Air and dirt pass from the floor into a robot cleaner's dust bin through this part, of which 100,000 are needed a year. From the robot's centre on the floor (y rearward, z up), it goes up through an opening in the 2.5 thick belly plate, x = ±37.2 and y = -35.2 to -14.6, whose underside is at z = 10 and has a shallow groove, 1 deep, at y = -40.2 to -37.3 over x = ±48.2, and bosses above it at x = ±43, y = -28; the bin's 56 x 14 inlet is centred at z = 37, y = -15.1, on a wall that leans forward 2° toward the top, with a 3 mm sponge gasket to be squeezed to 2, and a 1.5 mm rubber scraper stands between the part's rear and the opening's edge. Lead holders ahead leave room to y = -35.9 and the bin's latch above to z = 50, suction is 1,400 Pa, and the robot drives over 12 mm sills.

The mouth wants to be wide and close to the floor, yet must not catch on sills. The underside is at z = 8, and its front edge slopes up 2 mm over 5, about 22°. A thin lip at the front sits in the belly's groove, so a sill can't get behind it and pull the part down. Countersunk screws on both sides keep the underside smooth.

Inside, the mouth is 70 x 15 and the outlet 56 x 14. The passage narrows from 1,050 to 780 mm², so the air speeds up toward the bin. A radius of 8 at the top front turns it rearward.

The part is injection moulded in ABS with 2 mm walls, since suction puts only about 4 N on the largest one. All sides draft by 2°. That brings the rear wall parallel to the bin, so the gasket is squeezed evenly. A slide in the mould forms the window.

The part in CadQuery (millimetres):

```python
"""Suction nozzle."""

from math import radians, tan
import cadquery as cq

RIB = 2  # inner walls and small housings
SCREW = dict(d=2.6, length=8, head=4.9, high=2.16, pilot=2.1, clear=3, boss=5.4)
SUNK_D, SUNK_LAND = 5.2, 0.2  # head of the countersunk screw
BELLY_Z = 10
BIN_L = 73
BIN_Y = 20.5
BIN_TOP_Z = 64
BIN_DRAFT = 2
INLET = (56, 14, 37)
GASKET_GAP = 2
NOZZLE_X, NOZZLE_Y, NOZZLE_TOP_Z, NOZZLE_SCREW = 37, -35, 49.5, (43, -28)
NOZZLE_LIP, NOSE_L, NOSE_T = 5, 2.5, 0.8  # the flange; its bevelled nose is let into the belly and rides over sills


def slope(angle):
    return tan(radians(angle))


def bin_wall(side, z):
    """y of the bin's front (-1) or rear (1) face at height z."""
    return BIN_Y + side * (BIN_L / 2 - (BIN_TOP_Z - z) * slope(BIN_DRAFT))


NOZZLE_REAR = bin_wall(-1, BELLY_Z) - GASKET_GAP


def hood(x, y0, y1, z0, z1, r):
    """A block narrowing upwards by the bin's draft, its upper front edge rounded."""
    inset = (z1 - z0) * slope(BIN_DRAFT)
    side = (
        cq.Workplane("YZ")
        .polyline([(y0, z0), (y1, z0), (y1 - inset, z1), (y0 + inset, z1)])
        .close()
        .extrude(x + 1, both=True)
        .edges(">Z")
        .edges("<Y")
        .fillet(r)
    )
    front = (
        cq.Workplane("XZ")
        .polyline([(-x, z0), (x, z0), (x - inset, z1), (-x + inset, z1)])
        .close()
        .extrude(1 - y0, both=True)
    )
    return side.intersect(front)


def countersink(x, y, face):
    """For the countersunk screw, from below."""
    return (
        cq.Workplane("XZ", origin=(x, y, face))
        .polyline([
            (0, -1),
            (SUNK_D / 2 + 0.1, -1),
            (SUNK_D / 2 + 0.1, SUNK_LAND - 0.1),
            (SCREW["clear"] / 2, SUNK_LAND + (SUNK_D - SCREW["clear"]) / 2),
            (SCREW["clear"] / 2, RIB),
            (0, RIB),
        ])
        .close()
        .revolve(360, (0, 0, 0), (0, 1, 0))
    )


def window_way(size, y0, y1):
    width, height, z = size
    return (
        cq.Workplane("XZ", origin=(0, y1, z))
        .rect(width, height)
        .extrude(y1 - y0)
        .edges("|Y")
        .fillet(2)
    )


rear, under, half = NOZZLE_REAR, BELLY_Z - RIB, NOZZLE_SCREW[0] + NOZZLE_LIP

room = hood(NOZZLE_X - RIB, NOZZLE_Y + RIB, rear - RIB + 0.1, under - 0.5, NOZZLE_TOP_Z - RIB, 8)

flange = (
    cq.Workplane("YZ")
    .polyline([(NOZZLE_Y - NOZZLE_LIP, BELLY_Z), (NOZZLE_Y, under), (rear, under), (rear, BELLY_Z)])
    .close()
    .extrude(half, both=True)
)
nose = cq.Workplane("XY", origin=(0, NOZZLE_Y - NOZZLE_LIP, BELLY_Z)).box(
    2 * half, NOSE_L, NOSE_T, centered=(True, False, False)
)
sink = countersink(*NOZZLE_SCREW, under)

nozzle = (
    hood(NOZZLE_X, NOZZLE_Y, rear, BELLY_Z, NOZZLE_TOP_Z, 8 + RIB)
    .union(flange)
    .union(nose)
    .cut(room)
    .cut(window_way(INLET, rear - 5, rear + 1))
    .cut(sink)
    .cut(sink.mirror("YZ"))
)

result = nozzle
```
